- This bracket joins a mountainboard's deck to its axle beam and leans on a steering pin, 20° each way.
- Datum: middle of the axle line; x along the axle, y along the pin, z toward the deck.
- Deck: rests at z = 61; four M5 screws at x = ±20.65, y = −2.25 and 61.25, with nuts underneath. The deck is 65 mm wide. The plate also carries a spare M5 clearance hole on each side, at x = ±34.5, y = 1, which this deck leaves empty.
- Axle beam: its walls face outward at y = −10 and y = 48, and rise to z = 36.4 in front and z = 30 behind.
- Pin: at z = 19, with an 8 mm shoulder 80 mm long and an M6 nut. Bushes have a 10 mm body and 1 mm flanges, one at each outer face and one at each face of the beam; washers are 1.6 mm.
- Springs press up at x = ±41, y = 19, through M5 adjusting studs worked from above; the top of their stack is at z = 55.
- Load: 1,800 N on the deck face, tilted 35° along the pin, either way.
- Outdoors, wet. 200 a year.

The tilted load pushes 1,800 × sin 35° = 1,030 N along the pin. One leg alone would take it all in bending, so the nut has to tie both legs together. That needs a stack longer than the pin's 80 mm shoulder. A 6.5 mm front pad and a 9 mm rear pad bring it to 80.9 mm.

Seen along x, the plate and both legs form one constant section, so the part is a 6061-T6 extrusion, sawn to length and milled. The plate is 6 mm thick, from z = 55 to 61. The legs thicken inward toward their roots, where bending is greatest, to about 6.6 mm in front and 10.4 mm behind, with R3 fillets.

M5 threads for the studs stand at x = ±41, clear of the deck. Spot faces 13 mm across, milled from below, give the deck nuts a flat seat and room for a socket, but thin the front leg's root to 4.4 mm there. A diamond window in the plate and a triangular one in each leg save mass.

CAD program (FreeCAD, mm):

```python
"""Deck bracket."""

import math
import FreeCAD as App
import Part
from FreeCAD import Vector

CLEAR = {2.5: 2.7, 3: 3.4, 4: 4.5, 5: 5.3}
BUSH_D = 10
BUSH_FLANGE_T = 1
LEAD_IN = 0.4
KINGPIN_Z = 19
SPRING_X, SPRING_Y = 41, 19
ARM = 20
HANGER_FRONT = -ARM / 2
HANGER_REAR = 48
DECK_Z, DECK_T = 61, 6
DECK_FRONT, DECK_REAR, DECK_BEVEL = -13, 66, 4.5
DECK_OUTLINE = [(9, 56, 4), (13, DECK_REAR, 3), (28, DECK_REAR, 3), (33, 46, 40), (54, 19, 12), (34, -19, 0)]
DECK_WINDOW = [(7, -2, 4), (28, SPRING_Y, 4), (7, 40, 4)]
DECK_PATTERN, DECK_PATTERN_Y = (41.3, 63.5), 29.5  # old-school skateboard truck pattern, M5
DECK_EXTRA_HOLE = (34.5, 1)
SPOT_FACE_D, SPOT_FACE_DEPTH = 13, 0.2  # under the pattern's four holes: a flat seat for an M5 washer and nut, and room for an 8 mm socket
LEG_GAP = BUSH_FLANGE_T + 0.1  # the bushes are chosen by their flanges to leave 0.35 of play at most; the kingpin's nut draws the legs in until it is gone
LEG_T, PAD_T, PAD_TOP, PAD_SLOPE = 4.2, 6.5, 30, 3
REAR_LEG_T, REAR_PAD_T = 5.8, 9  # the pad keeps the kingpin's nut off the shoulder, so that the nut ties both legs together
LEG_KNEE, LEG_LEAN, LEG_ROOT_R = 36, 4.6, 3  # both legs thicken inward to their roots
REAR_LEG_KNEE = PAD_TOP  # level with the top of the hanger's rear wall
LEG_TIP_R, LEG_BLEND_R, LEG_WAIST, LEG_WAIST_R = 11, 3.2, (19.5, 33), 30
FRONT_LEG_HALF, FRONT_LEG_WINDOW = 35.5, [(0, 35, 2), (8, 50.5, 2)]
REAR_LEG_HALF, REAR_LEG_WINDOW = 29.5, [(0, 31, 3.2), (12.5, 51, 3.2)]
FRONT_PAD = HANGER_FRONT - LEG_GAP - PAD_T
REAR_PAD = HANGER_REAR + LEG_GAP + REAR_PAD_T
SPRING_SEATS = [(side * SPRING_X, SPRING_Y) for side in (-1, 1)]
DECK_BOLTS = [(side * DECK_PATTERN[0] / 2, DECK_PATTERN_Y + end * DECK_PATTERN[1] / 2) for end in (-1, 1) for side in (-1, 1)]
DECK_HOLES = DECK_BOLTS + [(side * DECK_EXTRA_HOLE[0], DECK_EXTRA_HOLE[1]) for side in (-1, 1)]


def rounded(corners):
    """A polygon of (x, y, corner radius)."""
    points = [Vector(x, y, 0) for x, y, r in corners]
    bends = []
    for i, corner in enumerate(points):
        r = corners[i][2]
        if not r:
            bends.append((corner, None, corner))
            continue
        before = (points[i - 1] - corner).normalize()
        after = (points[(i + 1) % len(points)] - corner).normalize()
        half_angle = before.getAngle(after) / 2
        reach = r / math.tan(half_angle)
        middle = corner + (before + after).normalize() * (r / math.sin(half_angle) - r)
        bends.append((corner + before * reach, middle, corner + after * reach))
    edges = []
    for i, (start, middle, end) in enumerate(bends):
        if middle is not None:
            edges.append(Part.Arc(start, middle, end).toShape())
        edges.append(Part.LineSegment(end, bends[(i + 1) % len(bends)][0]).toShape())
    return Part.Face(Part.Wire(edges))


def symmetric(half):
    """The outline whose right half is given."""
    return rounded(half + [(-x, y, r) for x, y, r in reversed(half) if x])


def tangent_point(point, centre_y, r, side):
    """Where a line from the point touches a circle on the y axis."""
    x, y = point[0], point[1] - centre_y
    angle = math.atan2(y, x) + side * math.acos(r / math.hypot(x, y))
    return (r * math.cos(angle), centre_y + r * math.sin(angle))


def bracket_section():
    """The extrusion, in y and z: deck plate, leaning front leg and upright rear leg, each with a pad for the kingpin."""
    under, tip = DECK_Z - DECK_T, KINGPIN_Z - LEG_TIP_R
    front, rear = FRONT_PAD + PAD_T, REAR_PAD - REAR_PAD_T
    return [
        (DECK_FRONT + DECK_BEVEL, DECK_Z, 0), (DECK_FRONT, DECK_Z - DECK_BEVEL, 0),
        (front - LEG_T, PAD_TOP + PAD_SLOPE, 0), (FRONT_PAD, PAD_TOP, 0), (FRONT_PAD, tip, 0), (front, tip, 0),
        (front, LEG_KNEE, 0), (front + LEG_LEAN, under, LEG_ROOT_R), (rear - LEG_LEAN, under, LEG_ROOT_R), (rear, REAR_LEG_KNEE, 0),
        (rear, tip, 0), (REAR_PAD, tip, 0), (REAR_PAD, PAD_TOP, 0), (rear + REAR_LEG_T, PAD_TOP + PAD_SLOPE, 0),
        (rear + REAR_LEG_T, under, LEG_ROOT_R), (DECK_REAR, under, 0), (DECK_REAR, DECK_Z, 0)]


def bracket_leg(half):
    """A leg seen along the kingpin, with the plate above it."""
    under = DECK_Z - DECK_T
    x, z = tangent_point(LEG_WAIST, KINGPIN_Z, LEG_TIP_R, -1)
    apex = KINGPIN_Z + LEG_TIP_R ** 2 / (z - KINGPIN_Z)  # where the leg's two sides would meet below its round tip
    return symmetric([(0, apex, LEG_TIP_R), (*LEG_WAIST, LEG_WAIST_R), (half, under, LEG_BLEND_R), (2 * SPRING_X, under, 0), (2 * SPRING_X, DECK_Z, 0)])


def along_kingpin(face, toward):
    """A profile in x and z, extruded from the middle of the deck to the front (1) or the rear (-1)."""
    face.Placement = App.Placement(Vector(0, SPRING_Y, 0), App.Rotation(Vector(1, 0, 0), 90))
    return face.extrude(Vector(0, -toward * DECK_Z, 0))


bracket = symmetric(DECK_OUTLINE).extrude(Vector(0, 0, DECK_Z))
# the rear pad stands out under the plate's notch
bracket = bracket.fuse(Part.makeBox(
    2 * REAR_LEG_HALF, REAR_PAD_T, PAD_TOP + PAD_SLOPE, Vector(-REAR_LEG_HALF, REAR_PAD - REAR_PAD_T, 0))).removeSplitter()

section = rounded(bracket_section())
section.Placement = App.Placement(Vector(-2 * SPRING_X, 0, 0), App.Rotation(Vector(1, 1, 1), 120))
bracket = bracket.common(section.extrude(Vector(4 * SPRING_X, 0, 0))).removeSplitter()

for half, window, toward in ((FRONT_LEG_HALF, FRONT_LEG_WINDOW, 1), (REAR_LEG_HALF, REAR_LEG_WINDOW, -1)):
    below_deck = symmetric([(1.5 * SPRING_X, 0, 0), (1.5 * SPRING_X, DECK_Z - DECK_T, 0)])
    waste = along_kingpin(below_deck, toward).cut(along_kingpin(bracket_leg(half), toward))
    bracket = bracket.cut(waste).cut(along_kingpin(symmetric(window), toward)).removeSplitter()

for y, inward in ((FRONT_PAD, Vector(0, 1, 0)), (REAR_PAD, Vector(0, -1, 0))):
    mouth = Vector(0, y, KINGPIN_Z)
    bracket = bracket.cut(Part.makeCylinder(BUSH_D / 2, 2 * PAD_T, mouth, inward))
    bracket = bracket.cut(Part.makeCone(BUSH_D / 2 + LEAD_IN, BUSH_D / 2, LEAD_IN, mouth, inward))

under = DECK_Z - DECK_T
bracket = bracket.cut(symmetric(DECK_WINDOW).translated(Vector(0, 0, under)).extrude(Vector(0, 0, DECK_T)))
for x, y in DECK_HOLES:
    bracket = bracket.cut(Part.makeCylinder(CLEAR[5] / 2, DECK_T, Vector(x, y, under)))
for x, y in SPRING_SEATS:
    bracket = bracket.cut(Part.makeCylinder(5 / 2, DECK_T, Vector(x, y, under)))
for x, y in DECK_BOLTS:
    bracket = bracket.cut(Part.makeCylinder(SPOT_FACE_D / 2, DECK_Z, Vector(x, y, under + SPOT_FACE_DEPTH - DECK_Z)))

result = bracket.removeSplitter()
Part.show(result)
```
